Front half of the armour over a toy robot's left shoulder. Datum: the shoulder's axis, which runs front to back; x outward, y back, z up. The halves meet at y = 0.
- Hangs on a bracket 4.4 mm thick, centred on y = 0, with holes of 4.95 mm at (−8.6, 15.3) and 2.55 mm at (4.5, 18.5), as (x, z). Its neck, 6 mm wide, runs from the torso at (−23, 10) to the larger hole.
- The back half has sockets on the same two lines, the larger with its floor at y = 3.2.
- A 10.3 mm round cap decorates the front at (−8.6, 15.3).
- Below sits a ball of 12 mm radius. An arm 7 mm thick (5.2 mm at its upper rib), with a hub of 13.6 mm radius, swings from 45° below level to 9° above.
- The arm carries a forearm centred 27.5 mm from the axis. Its radius stays within 17 mm beside the guard and swells to 17.8 mm further forward.
- The helmet's ear reaches x = −16 above z = 28.
- The torso's side slopes up and inward beside the guard, from (−14, 10.7) to about (−20, 18).
- Takes a child's grab of 23 N. 100,000 a year.

The guard must cover the shoulder yet never touch the arm. Its lower edge therefore climbs toward the outside, and the raised forearm passes with at least 0.7 mm to spare at the closest corner. Inside, room is cut for ball, arm hub and bracket, and a notch 5.8 mm wide lets the arm's rib through.

It is an ABS shell with 1.3 mm walls, split on the arm's middle plane so that it draws straight forward.

A 4.8 mm boss passes through the bracket's larger hole and 0.9 mm into the back half. A 2.4 mm pin goes through the smaller hole. Together they locate both halves and the bracket, and stop the guard from turning. One screw from behind runs into the boss, so no head shows in front.

The cap sits in a 10.4 mm recess on the same line as the boss.

CAD program (CadQuery, mm):

```python
"""Guard front left. The origin is the robot's middle, at the ground; the shoulder's axis lies at x = 47, z = 102.5."""

import math
import cadquery as cq

wall = 1.5
draft = 0.7  # most upright faces lean by 0.5 to 1 degree; the pin, the rib's notch and the cap's seat are straight
pilot_d = 1.8
boss_d = 4.8
nest = 1
dowel_d = 2.4
torso_screws = [(24, 112.5), (21, 74)]
guard_rows = [(30, 119, 2, 2.4), (30.8, 119, 5, 5.4), (32.5, 118.7, 7.9, 8.2), (35.3, 118.2, 11, 10.5), (39.5, 117.5, 14, 12.2), (45, 116.6, 16.8, 13.1),
              (50.5, 116.2, 18.3, 13.4), (56, 116, 19, 13.2), (63, 116, 18.8, 12.5), (71, 116, 17.6, 11)]
guard_tip = [(62, 20.9), (69.8, 12.7)]  # the cone that ends it, (x, radius)
guard_tip_z, guard_wall = 114, 1.3
guard_line = [(28, 140), (28, 121), (33.9, 112.9), (36.4, 109.2), (43, 108.8), (57.5, 112.8), (60.2, 120.2), (69.6, 127), (69.6, 140)]
guard_line_r = 20  # at its lowest corner
guard_cap_at, guard_cap_y = (38.4, 117.8), -12.6
guard_cap_d, guard_ring_d = 10.4, 13
guard_notch_z = 116.6  # for the upper arm's rib
bracket_t = 4.4
guard_pin_at = (51.5, 121)
shoulder = (47, 0, 102.5)
ball_r = 12
ball_neck_r = 45
arm_t = 7
arm_rib_t = 5.2
arm_hub_r = (7.8, 13.6)


def polar(r, angle, about=(0, 0)):
    return about[0] + r * math.cos(math.radians(angle)), about[1] + r * math.sin(math.radians(angle))


def inset(corners, by):
    """The outline moved inward."""
    points = [cq.Vector(x, z, 0) for x, z in corners]
    moved = []
    for k, p in enumerate(points):
        into, out = (p - points[k - 1]).normalized(), (points[(k + 1) % len(points)] - p).normalized()
        q = p + cq.Vector(0, 0, 1).cross(into + out) * (by / (1 + into.dot(out)))
        moved.append((q.x, q.y))
    return moved


def turned(section, place, way=1):
    """Revolves a section of (radius, y) about an axis through that place."""
    a, b = way * math.sin(math.radians(37)), math.cos(math.radians(37))
    plane = cq.Plane(origin=(place[0], 0, place[1]), xDir=(a, 0, b), normal=(-b, 0, a))
    return cq.Workplane(plane).polyline(section).close().revolve(360, (0, 0, 0), (0, 1, 0))


def boss(place, d, start, end, taper=draft):
    """A round boss, of diameter d at the start."""
    tip = d / 2 - abs(end - start) * math.tan(math.radians(taper))
    return turned([(0, start), (d / 2, start), (tip, end), (0, end)], place, 1 if end > start else -1)


def dowel(place, start, end):
    """Locating pin with a chamfered end."""
    r, lead = dowel_d / 2, 0.4
    return turned([(0, start), (r, start), (r, end - lead), (r - lead, end), (0, end)], place)


def shoulder_ball(thick=0):
    """Half of a shoulder's ball, with its neck."""
    x, r = shoulder[0], ball_r - thick
    neck = [polar(ball_neck_r - thick, angle, (x, ball_r - ball_neck_r)) for angle in (110, 100)]
    return (
        cq.Workplane("XZ", origin=(0, 0, shoulder[2]))
        .moveTo(neck[0][0], 0)
        .lineTo(*neck[0])
        .threePointArc(neck[1], (x, r))
        .threePointArc(polar(r, 45, (x, 0)), (x + r, 0))
        .close()
        .revolve(180, (0, 0, 0), (1, 0, 0))
    )


def guard_body(thick=0):
    """Half of a guard, or the room behind walls so thick."""
    def section(x, z, high, deep):
        bow = cq.Edge.makeEllipse(
            high - thick, deep - thick + 0.4,
            pnt=cq.Vector(x, 0.4, z), dir=cq.Vector(1, 0, 0), xdir=cq.Vector(0, 0, 1),
            angle1=0, angle2=180,
        )
        return cq.Wire.assembleEdges([bow, cq.Edge.makeLine(bow.endPoint(), bow.startPoint())])

    rows = []
    for x, z, high, deep in guard_rows:
        more = thick * max(0, 0.8 - (x - 30) / 7)
        rows.append((x + thick * max(0, 1 - (x - 30) / 9), z, high + more, deep + more))
    body = cq.Workplane(obj=cq.Solid.makeLoft([section(*row) for row in rows]))

    (x0, r0), (x1, r1) = guard_tip
    wide, narrow = r0 + 3 * (r0 - r1) - thick * 1.4, r1 - thick * 1.4
    tip = (
        cq.Workplane("XZ", origin=(0, 0, guard_tip_z))
        .polyline([(20, 0), (20, -wide), (x0 - 3 * (x1 - x0), -wide), (x1, -narrow), (x1, 0)])
        .close()
        .revolve(360, (0, 0, 0), (1, 0, 0))
    )

    line = inset(guard_line, thick)
    outline = cq.Sketch().polygon(line + line[:1]).vertices("<Y").fillet(guard_line_r - thick)
    start = 0.2 if thick else 0
    side = cq.Workplane("XZ", origin=(0, start, 0)).placeSketch(outline).extrude(20 + start, taper=1)
    return body.intersect(tip).intersect(side)


def guard_clearances(part):
    """Room for the ball, the upper arm and the bracket."""
    part = part.cut(shoulder_ball(-0.3))
    part = part.cut(boss(shoulder[::2], 2 * arm_hub_r[1] + 0.6, 0, -(arm_t / 2 + 0.3), 1))
    notch = (
        cq.Workplane("YZ", origin=(shoulder[0] + 5, 0, (105 + guard_notch_z) / 2))
        .rect(arm_rib_t + 0.6, guard_notch_z - 105)
        .extrude(62 - shoulder[0] - 5)
        .edges("|X")
        .fillet(0.4)
    )
    (x0, z0), (x1, z1) = torso_screws[0], guard_cap_at
    bracket_neck = (
        cq.Workplane(cq.Plane(origin=((x0 + x1) / 2, 0, (z0 + z1) / 2), xDir=(x1 - x0, 0, z1 - z0), normal=(0, -1, 0)))
        .rect(math.hypot(x1 - x0, z1 - z0) + 0.2, 6 + 0.2)
        .extrude(bracket_t / 2, taper=1)
    )
    below = (
        cq.Workplane("XZ", origin=((31 + x1) / 2, 0, (110 + 115.5) / 2))
        .rect(x1 - 31, 115.5 - 110)
        .extrude(bracket_t / 2, taper=1)
    )
    return part.cut(notch).cut(bracket_neck).cut(below)


guard_nest_y = bracket_t / 2 + nest

pin_boss = boss(guard_pin_at, dowel_d + 1, -bracket_t / 2, -20, -draft).intersect(guard_body(wall / 2))
guard_half = (
    guard_body()
    .union(boss(guard_cap_at, guard_ring_d + 0.1, -5, guard_cap_y))
    .cut(guard_body(guard_wall))
)
part = pin_boss.union(guard_half)

# The cap's seat, and the boss and pin that pass through the bracket into the back half
part = part.union(boss(guard_cap_at, guard_cap_d + 2, guard_cap_y + 4.2, guard_cap_y + 0.5, 0))
part = part.union(boss(guard_cap_at, boss_d + 1.6, -bracket_t / 2, guard_cap_y + 3, -draft))
part = guard_clearances(part)
part = part.union(boss(guard_cap_at, boss_d, -bracket_t / 2, guard_nest_y - 0.1, 0.52))
part = part.union(dowel(guard_pin_at, -bracket_t / 2, bracket_t / 2 + 2.5))
part = part.cut(boss(guard_cap_at, guard_cap_d, guard_cap_y - 2, guard_cap_y + 2.8, 0))
# Cored hole for the thread-forming screw
part = part.cut(boss(guard_cap_at, pilot_d + 0.04, guard_nest_y, guard_cap_y + 3.7, 0.55))

result = part
```
